Please design the centre piece of a walking robot's ankle, a universal joint between shin and foot. The foot pitches ±50° and rolls ±25°.

Datum: where the axes cross; x across, y fore and aft.
- Pitch: a 12.01 mm axle runs through along x and must sit tight. On it, ground spacers 16 across bear against this piece at x ±16. The shin's fork has its inner faces at x ±17.
- Roll: a 6001 bearing (12 x 28 x 8) in front and one behind carry the foot, from y ±19 to ±27. Their inner rings need a seat and a stop. The foot's blocks begin at y ±19.

The robot with its load weighs 75 kg. With the weight at the toe, two push rods at the heel add 2.5 kN, so about 3.2 kN passes through the joint, shared by both roll bearings. Indoors, some floor dirt. 2,000 a year.

Each roll bearing takes 1.6 kN, acting 4 mm out from its stop. A 12 mm trunnion there sees 1,600 x 4 / 170 = 38 MPa. Strength is easy; wear and the press fits ask for a hard-wearing steel, so I take 42CrMo4.

Nearly everything is round about the y axis, so I turn the piece between centres. The trunnions are 12.01 across for a tight fit in the inner rings. Behind them 16 mm shoulders stop the rings without touching the outer ones. A cone then widens to a body 36 across.

Milling adds two flats 32 apart, where the spacers bear, with 1 mm left to the fork on each side. The cross bore is 11.98, so the axle presses in by 0.03. Both its ends have lead-ins.

Above and below the bore 12 mm of steel remains in the middle, and about 2 mm at the flats.

The part in build123d (millimetres):

```python
"""Ankle cross. The trunnions lie along z here, which is the brief's y; x is the same."""

import math
from build123d import *

LEAD = 0.4  # lead-in chamfer of seats, pilots and shaft ends
BEARING_PRESS = 0.01  # k5 on shafts, N7 in housings
PRESS = 0.02  # the cross bore is so much under 12 mm
BEARINGS = {"6802": (15, 24, 5), "6001": (12, 28, 8)}
X, Y, Z = Vector(1, 0, 0), Vector(0, 1, 0), Vector(0, 0, 1)
UNDER = (Align.CENTER, Align.CENTER, Align.MAX)
CUT, COMMON = Mode.SUBTRACT, Mode.INTERSECT


def face(origin, normal, x_dir=None):
    return Plane(origin, x_dir=x_dir or (Y if abs(normal.X) > 0.9 else X), z_dir=normal)


def figure(*corners):
    """A flat outline through corners (u, v) or (u, v, radius)."""
    if sum(a[0] * b[1] - a[1] * b[0] for a, b in zip(corners, corners[1:] + corners[:1])) < 0:
        corners = corners[::-1]
    points, turns = [Vector(*c[:2]) for c in corners], []
    for k, (corner, p) in enumerate(zip(corners, points)):
        a, b = (points[k - 1] - p).normalized(), (points[(k + 1) % len(points)] - p).normalized()
        radius, half = sum(corner[2:]), math.acos(a.dot(b)) / 2
        reach = radius / math.tan(half)
        turns.append((p + a * reach, p + (a + b).normalized() * radius * (1 / math.sin(half) - 1), p + b * reach))
    edges = []
    for (start, middle, end), following in zip(turns, turns[1:] + turns[:1]):
        if (end - start).length > 1e-6:
            edges.append(Edge.make_three_point_arc(start, middle, end))
        if (following[0] - end).length > 1e-6:
            edges.append(Edge.make_line(end, following[0]))
    return Face(Wire(edges))


def oblong(u0, u1, v0, v1, radius=0):
    return figure((u0, v0, radius), (u1, v0, radius), (u1, v1, radius), (u0, v1, radius))


def slab(outline, axis, start, end, mode=Mode.ADD):
    """Extrudes an outline from start to end along X (drawn in y, z), Y (in x, z) or Z (in x, y)."""
    plane = Plane.YZ if axis is X else Plane.XZ if axis is Y else Plane.XY
    extrude((plane * outline).translate(axis * start), amount=end - start, dir=axis, mode=mode)


def spin(*corners, mode=Mode.ADD):
    """Revolves an outline (radius, z) about Z."""
    revolve(Plane.XZ * figure(*corners), Axis.Z, mode=mode)


def drill(plane, spots, d, depth):
    """Holes down from a face."""
    with Locations(*(plane.location * Pos(*spot) for spot in spots)):
        Cylinder(d / 2, depth, align=UNDER, mode=CUT)


def countersink(plane, spots, d):
    depth = min(d / 2 - 1, 4)
    with Locations(*(plane.location * Pos(*spot) for spot in spots)):
        Cone(d / 2 - depth, d / 2, depth, align=UNDER, mode=CUT)


def flank(x):
    """A face at x that looks outward; its spots are (y, z)."""
    return Plane.YZ.offset(x)


CROSS_SHOULDER = 19
CROSS_HALF = 16
TRUNNION = (BEARINGS["6001"][0] + BEARING_PRESS) / 2
CROSS_OUTLINE = ((TRUNNION - LEAD, CROSS_SHOULDER + 8), (TRUNNION, CROSS_SHOULDER + 8 - LEAD), (TRUNNION, CROSS_SHOULDER), (8, CROSS_SHOULDER), (8, 12), (18, 9))

with BuildPart() as cross:
    half = ((0, CROSS_OUTLINE[0][1]), *CROSS_OUTLINE)
    spin(*half, *((u, -v) for u, v in half[::-1]))
    slab(oblong(-CROSS_HALF, CROSS_HALF, -30, 30), Z, -30, 30, COMMON)
    drill(flank(CROSS_HALF), [(0, 0)], BEARINGS["6001"][0] - PRESS, 2 * CROSS_HALF)
    for side in (1, -1):
        countersink(face((side * CROSS_HALF, 0, 0), X * side), [(0, 0)], BEARINGS["6001"][0] + 2 * LEAD)

result = cross.part
```
